Both cheeks of a robot's wrist are open. One holds gears in oil, the other cables. Each needs a lid, and spares should fit either side.

Datum: the tilt axis, on the cheek's flat face.
- Face outline: radius 142 mm about a point 6 mm behind the axis, radius 101 mm about a point 376 mm behind, joined by tangents.
- 21 M6 threads run round it, about 11 mm inside the edge.
- A flat gasket, 0.8 mm when squeezed, lies between.
- Gears and screws stand up to 37 mm off the face. The largest gears are 156 mm across, on the axis and 152 mm behind it.
- The lid may stand 60 mm off the face.
- Oil is filled and levelled at axis height and drained 100 mm below, through M14 × 1.5 plugs.
- IP67; knocks against racking.
- 3,000 a year.

A deep, stiff, oil-tight shell in one shape for both sides, 3,000 times a year: that suits a permanent mould. I cast it in A356 by gravity. The metal enters through a sprue inside the crown, so its cut stub, a 38 mm spot, is hidden.

The shell is 48 mm high with a 5 mm crown. With the gasket this leaves about 44 mm inside, against the 37 mm needed. Its flanks slope inward, which lets it leave the die and glance off racking, yet they clear the gears. A ring round the big end rises another 4 mm.

The rim is faced flat for the gasket. Each screw sits in a notch in the flank on 7 mm of metal, so no head stands out. Posts thicken the wall behind the notches and keep the shell closed.

Two bosses take the plugs, one at axis height and one 100 mm off it. On the cable side they are simply plugged.

The model, in build123d:

```python
"""Wrist cover. The origin lies on the tilt axis in the rim's face, 0.8 mm off the cheek's; +z points away from the cheek, +x forward, and +y up on the gear side."""

from collections import namedtuple
from functools import cache
from math import acos, atan2, cos, degrees, hypot, radians, sin, tan
from build123d import *

STOCK = 4  # sets only the cutters' default reach above a face; this cover's rim is cast with 1 to face off
DRAFT = 2  # ribs and bosses meet the cast walls without fillets
PLUG_D = 14
LEAD_IN = 0.8
CAST_BREAK = 1
DRILL_POINT, REAM_STOCK = 140, 0.15
FINE_PITCH = {14: 1.5, 30: 2}
PITCH = {3: 0.5, 4: 0.7, 5: 0.8, 6: 1, 8: 1.25, 10: 1.5, 12: 1.75, 16: 2, 20: 2.5, 24: 3, **FINE_PITCH}
Seat = namedtuple("Seat", "plane d depth core fit over", defaults=(0, 0, False, STOCK + 1))
Land = namedtuple("Land", "plane w h over", defaults=(STOCK + 1,))
Holes = namedtuple("Holes", "plane spots d depth kind over", defaults=("drill", 0))
Keyseat = namedtuple("Keyseat", "plane length w depth")
BackFace = namedtuple("BackFace", "plane d gap bore")  # the two inner faces of a fork, cut through its bore; the plane lies on the far one
BackSeat = namedtuple("BackSeat", "plane d depth core")  # a seat that is cut from behind, through its floor; the plane lies on its mouth and looks in
Break = namedtuple("Break", "plane edge size", defaults=(CAST_BREAK,))  # a chamfer along the rim of a face; the edge runs round circles (u, v, r)
CENTRE = [(0, 0)]


def top(z, x=0, y=0):
    return Plane((x, y, z), (1, 0, 0), (0, 0, 1))


def under(z, x=0, y=0):
    return Plane((x, y, z), (1, 0, 0), (0, 0, -1))


def polar(r, angle, about=(0, 0)):
    return about[0] + r * cos(radians(angle)), about[1] + r * sin(radians(angle))


def corners(w, h):
    return [(sx * w / 2, sy * h / 2) for sx, sy in ((1, 1), (-1, 1), (-1, -1), (1, -1))]


def flipped(spots):
    """The same spots, seen from the opposite face."""
    return [(u, -v) for u, v in spots]


def tangents(circles, grow=0):
    """A taut band laid anticlockwise round circles (u, v, r), hollow where r is negative: start, middle and end of each arc."""
    rings = [(u, v, r + grow) for u, v, r in circles]
    normals = [degrees(atan2(b[1] - a[1], b[0] - a[0]) - acos((a[2] - b[2]) / hypot(b[0] - a[0], b[1] - a[1]))) for a, b in zip(rings, rings[1:] + rings[:1])]
    arcs = []
    for k, ring in enumerate(rings):
        sweep_angle = (normals[k] - normals[k - 1]) % 360 - (360 if ring[2] < 0 else 0)
        arcs.append([polar(ring[2], normals[k - 1] + sweep_angle * f, ring) for f in (0, 0.5, 1)])
    return arcs


def band(plane, circles, grow=0):
    """The sketch inside that band."""
    arcs = [[plane.from_local_coords(p) for p in arc] for arc in tangents(circles, grow)]
    return Face(Wire([e for a, b in zip(arcs, arcs[1:] + arcs[:1]) for e in (Edge.make_three_point_arc(*a), Edge.make_line(a[2], b[0]))]))


def outline(plane, points):
    """A sketch through corners (u, v) or (u, v, fillet radius)."""
    ends = []
    for k, p in enumerate(points):
        before, here, after = (plane.from_local_coords(tuple(q[:2])) for q in (points[k - 1], p, points[(k + 1) % len(points)]))
        if len(p) == 2:
            ends.append([here])
            continue
        a, b = (before - here).normalized(), (after - here).normalized()
        half = acos(a.dot(b)) / 2
        ends.append([here + a * (p[2] / tan(half)), here + (a + b).normalized() * (p[2] / sin(half) - p[2]), here + b * (p[2] / tan(half))])
    edges = []
    for a, b in zip(ends, ends[1:] + ends[:1]):
        edges += [Edge.make_three_point_arc(*a)] if len(a) == 3 else []
        edges.append(Edge.make_line(a[-1], b[0]))
    return Face(Wire(edges))


def revolved(profile, plane=Plane.XY, mode=Mode.ADD):
    """A profile of (radius, height[, fillet]) turned about the plane's normal."""
    revolve(outline(Plane(plane.origin, plane.x_dir, -plane.y_dir), profile), Axis(plane.origin, plane.z_dir), mode=mode)


def boss(plane, d, length, edge=3, mode=Mode.ADD):
    """A drafted round boss whose crown lies on the plane."""
    revolved([(0, -length), (d / 2 + length * tan(radians(DRAFT)), -length), (d / 2, 0, edge), (0, 0)], plane, mode)


def lofted(side, rows, mode=Mode.ADD):
    """A body through rows of (level, circles[, grow]) on the planes of one side."""
    loft([band(side(row[0]), *row[1:]) for row in rows], ruled=True, mode=mode)


def tap_drill(d):
    return round(d - PITCH[d], 2)


def drilled_depth(cut):
    """How deep the drill's full diameter goes."""
    return cut.depth + {"tap": 2.5 * PITCH.get(cut.d, 0), "ream": 2}.get(cut.kind, 0)


def hole_profile(cut):
    r, over, deep = cut.d / 2, cut.over + 0.5, drilled_depth(cut)
    if cut.kind.endswith(("flat", "through")):
        return [(0, over), (0, -deep), (r, -deep), (r, over)]
    core = {"tap": tap_drill(cut.d) / 2 if cut.d in PITCH else r, "ream": r - REAM_STOCK / 2}.get(cut.kind, r)
    step = [(core, -cut.depth), (r, -cut.depth)] if core < r else []
    point = core / tan(radians(DRILL_POINT / 2)) if core <= 12.5 else 0
    return [(0, over), (0, -deep - point), (core, -deep), *step, (r, over)]


def spun(profile):
    return Solid.revolve(outline(Plane.XZ, profile), 360, Axis.Z)


def cutters(cut):
    """The room that a machined feature takes."""
    if isinstance(cut, Holes):
        drill = spun(hole_profile(cut))
        return [Pos(*spot) * drill for spot in cut.spots]
    if isinstance(cut, Land):
        return [Solid.extrude(outline(Plane.XY, corners(cut.w, cut.h)), (0, 0, cut.over))]
    if isinstance(cut, BackSeat):
        return [Rot(180, 0, 0) * room for room in cutters(Seat(*cut, True, 1))]
    if isinstance(cut, BackFace):
        return [spun([(0, 0), (cut.d / 2, 0), (cut.d / 2, cut.gap), (0, cut.gap)])]
    if isinstance(cut, Keyseat):
        return [Solid.extrude(band(top(-cut.depth), key_outline(cut.length, cut.w)), (0, 0, cut.depth + 1))]
    if isinstance(cut, Break):
        low, high = -cut.size - 0.5, 0.5
        room, kept = (Solid.extrude(profile_of(top(z), [(u, v, r + grow) for u, v, r in cut.edge]), (0, 0, high - z)) for z, grow in ((low + 0.1, 1), (low - 1, 0.5)))
        return [room.cut(kept.chamfer(high - low, None, kept.edges().group_by(Axis.Z)[-1]))]
    r = cut.d / 2
    mouth = [(r, -LEAD_IN), (r + LEAD_IN + 0.3, 0.3), (r, 0.3)] if cut.fit else []
    return [spun([(cut.core / 2, cut.over), (cut.core / 2, -cut.depth), (r, -cut.depth), *mouth, (r, cut.over)])]


def machine(cuts):
    """Takes the machined features off the part being built; those that lie apart go together."""
    batches = []
    for room in (cut.plane.location * room for cut in cuts for room in cutters(cut)):
        box = room.bounding_box(optimal=False)
        batch = next((b for b in batches if all(max(*(box.min - other.max), *(other.min - box.max)) > 0 for _, other in b)), None)
        if batch is None:
            batches.append(batch := [])
        batch.append((room, box))
    for batch in batches:
        add([room for room, _ in batch], mode=Mode.SUBTRACT)


def key_outline(length, w):
    return [(s * (length - w) / 2, 0, w / 2) for s in (-1, 1)]


def machined(blank, cuts):
    with BuildPart() as part:
        add(blank)
        machine(cuts)
    return part.part


Gear = namedtuple("Gear", "module teeth width thinned", defaults=(0.08,))
PINION_5, IDLER, WHEEL_5 = Gear(2, 50, 14), Gear(2, 76, 14), Gear(2, 76, 14)


def centres(a, b):
    return a.module * (a.teeth + b.teeth) / 2


def cored(skin, *rooms):
    with BuildPart() as casting:
        add(skin)
        for room in rooms:
            add(room, mode=Mode.SUBTRACT)
    return casting.part


COVER_H = 48
COVER_WALL = 5
IDLER_X = -centres(WHEEL_5, IDLER)
MOTOR_5_X = IDLER_X - centres(IDLER, PINION_5)
CHEEK = [(-6, 0, 142), (-376, 0, 101)]
COVER_CROWN = [(-6, 0, 80), (-376, 0, 50)]
COVER_SCREWS = [*[polar(131, a, CHEEK[0]) for a in (-84, -56, -28, 0, 28, 56, 84)], *[polar(90, a, CHEEK[1]) for a in (100, 132, 164, 196, 228, 260)],
                *[(x, s * (131 + (x + 6) * 41 / 368)) for x in (-70, -150, -230, -310) for s in (-1, 1)]]
COVER_SEAT = 7  # under the screws' heads
OIL_PORTS_5, OIL_PORT_5_L = [top(COVER_H + 4, MOTOR_5_X + 30), top(COVER_H - 6, -44, -100)], 14
WRIST_COVER_JIG = [Holes(port, CENTRE, PLUG_D, OIL_PORT_5_L + 6, "tap through") for port in OIL_PORTS_5]
COVER_GATE = under(COVER_H - COVER_WALL, -170)
WRIST_COVER_CUTS = [Land(under(0, COVER_GATE.origin.X), 630, 300, 2), Seat(COVER_GATE, 38, over=COVER_H - COVER_WALL), Holes(under(0), flipped(COVER_SCREWS), 7, COVER_SEAT + 1)]


@cache
def wrist_cover_skin():
    with BuildPart() as notch:
        revolved([(0, -2), (2.3, -2), (2.5, COVER_SEAT), (7, COVER_SEAT, 1), (8.5, COVER_H), (0, COVER_H)])
    with BuildPart() as skin:
        lofted(top, [(-1, CHEEK), (10, CHEEK, -0.5), (16, CHEEK, -5), (COVER_H - 3, COVER_CROWN, 7), (COVER_H, COVER_CROWN, -3)])
        revolved([(0, COVER_H - 4), (73, COVER_H - 4), (71, COVER_H + 4, 2), (64, COVER_H + 4, 2), (62, COVER_H + 1), (0, COVER_H + 1)], top(0, -4))
        for port in OIL_PORTS_5:
            boss(port, 28, 20, 1)
        with Locations(*COVER_SCREWS):
            add(notch.part, mode=Mode.SUBTRACT)
    return skin.part


@cache
def wrist_cover_room():
    with BuildPart() as post:
        revolved([(0, -3), (9, -3), (10.5, COVER_SEAT), (12.5, COVER_H), (0, COVER_H)])
    with BuildPart() as room:
        lofted(top, [(-2, CHEEK, -5), (11.5, CHEEK, -6.5), (COVER_H - COVER_WALL, COVER_CROWN, 0)])
        with Locations(*COVER_SCREWS):
            add(post.part, mode=Mode.SUBTRACT)
        for port in OIL_PORTS_5:
            revolved([(0, -OIL_PORT_5_L), (11.5, -OIL_PORT_5_L, 1), (12.5, 0), (0, 0)], port, Mode.SUBTRACT)
            revolved([(0, -OIL_PORT_5_L - 6), (5.9, -OIL_PORT_5_L - 6), (5.2, 0), (0, 0)], port)
    return room.part


@cache
def make_wrist_cover():
    return machined(cored(wrist_cover_skin(), wrist_cover_room()), WRIST_COVER_CUTS + WRIST_COVER_JIG)


def profile_of(plane, circles):
    if len(circles) > 1:
        return band(plane, circles)
    return Face(Wire.make_circle(circles[0][2], Plane(plane.from_local_coords(circles[0][:2]), plane.x_dir, plane.z_dir)))


result = make_wrist_cover()
```
